Lifting propeller for a camera quadcopter, turning anticlockwise seen from above. Datum: the face it stands on, on the shaft's axis, z up.

- It stands on a metal hub 10 across. The shaft is 4 across, threaded M4 from z = 11.5 to 24.5. A 0.8 washer and a lock nut 5 high clamp the propeller.
- Full load: 9.8 N of lift at 5,800 rpm, for 0.19 N m.
- Hover should take as little power as possible, so use the room there is.
- Room: the next propeller's axis is 410 away, and the corner of a cover is 170 from this axis. Leave 15 to the cover.
- Must run true and in balance, since shake spoils the picture.
- Crews break them, so they must be cheap.
- Outdoors; 6,000 a year, plus spares.

A wide disc needs the least power, and the cover sets its limit: two blades of 305 diameter pass it by 17. Pitch is 114, which at 5,800 rpm advances 11 m/s. For 9.8 N the air moves through the disc at √(9.8 / (2 x 1.2 x 0.073)) = 7.5 m/s, so the blade still meets it at a lifting angle.

Injection moulding makes the twisted blades cheaply, in glass-filled nylon for stiffness and toughness. The blades are 26 wide at their broadest and thicken from 1.3 at the tip to over 4 at the hub. Each carries 4.9 N at about 107 radius, which bends it at the hub's edge with 4.9 x 101 = 495 N mm. Inside 28 radius the twist runs out, so the blade joins the hub flat.

The hub is 12 across and 14 high, which leaves thread for washer and nut. It is moulded from its middle, and the bore is then drilled and reamed to 4.03 to run true. Scraping the heavier blade balances it.

CAD program (build123d, mm):

```python
"""Propeller CCW."""

import functools
import math
from build123d import *

DRAFT = 1  # of the mouldings, degrees
PROP_D, PROP_PITCH = 305, 114
PROP_HUB_D, PROP_HUB_H, PROP_BORE, BLADE_Z, BLADE_EDGE = 12, 14, 4.03, 8.5, 0.8  # the bore is reamed, to run true on the shaft
BLADE = [(3, 9, 4.4), (14, 10, 4.2), (28, 14, 3.5), (45, 21, 2.8), (65, 26, 2.4), (85, 26, 2.2), (105, 24, 1.9), (125, 20, 1.7), (140, 16, 1.5), (PROP_D / 2, 11, 1.3)]  # radius, width, thickness
BLADE_ROOT = 28  # inside this radius the twist runs out into the hub
UP = (Align.CENTER, Align.CENTER, Align.MIN)


def slope(degrees):
    return math.tan(math.radians(degrees))


def half_section(points):
    """The section of a turned piece, from (radius, height) corners."""
    with BuildSketch(Plane.XZ) as section:
        Polygon(*points, align=None)
    return section.sketch


def blade_tilt(r):
    """The slope of the blade's underside at a radius: true pitch, run out to flat in the hub."""
    return PROP_PITCH / (2 * math.pi * max(r, BLADE_ROOT)) * min(max(r - BLADE[0][0], 0) / (BLADE_ROOT - BLADE[0][0]), 1)


def blade_rows():
    """(radius, width, thickness, slope) at even steps."""
    shape = Edge.make_spline([Vector(row) for row in BLADE])
    return [(p.X, p.Y, p.Z, blade_tilt(p.X)) for p in (shape @ (k / 14) for k in range(15))]


@functools.cache
def make_propeller_ccw():
    # The heavier blade is scraped until the propeller balances on a mandrel
    with BuildPart() as part:
        for r, width, thick, tilt in blade_rows():
            lead, trail, crest = [(y, BLADE_Z + y * tilt) for y in (width / 2, -width / 2, width / 8)]
            with BuildSketch(Plane.YZ.offset(r)):
                with BuildLine():
                    Polyline((trail[0], trail[1] + BLADE_EDGE), trail, lead, (lead[0], lead[1] + BLADE_EDGE))
                    Spline((lead[0], lead[1] + BLADE_EDGE), (crest[0], crest[1] + thick), (trail[0], trail[1] + BLADE_EDGE))
                make_face()
        blade = loft()
        add(blade.rotate(Axis.Z, 180))
        waist, r = BLADE_Z + BLADE_EDGE / 2, PROP_HUB_D / 2
        revolve(half_section([(0, 0), (r - waist * slope(DRAFT), 0), (r, waist), (r - (PROP_HUB_H - waist) * slope(DRAFT), PROP_HUB_H), (0, PROP_HUB_H)]), Axis.Z)
        Cylinder(PROP_BORE / 2, PROP_HUB_H, align=UP, mode=Mode.SUBTRACT)
    return part.part


result = make_propeller_ccw()
```
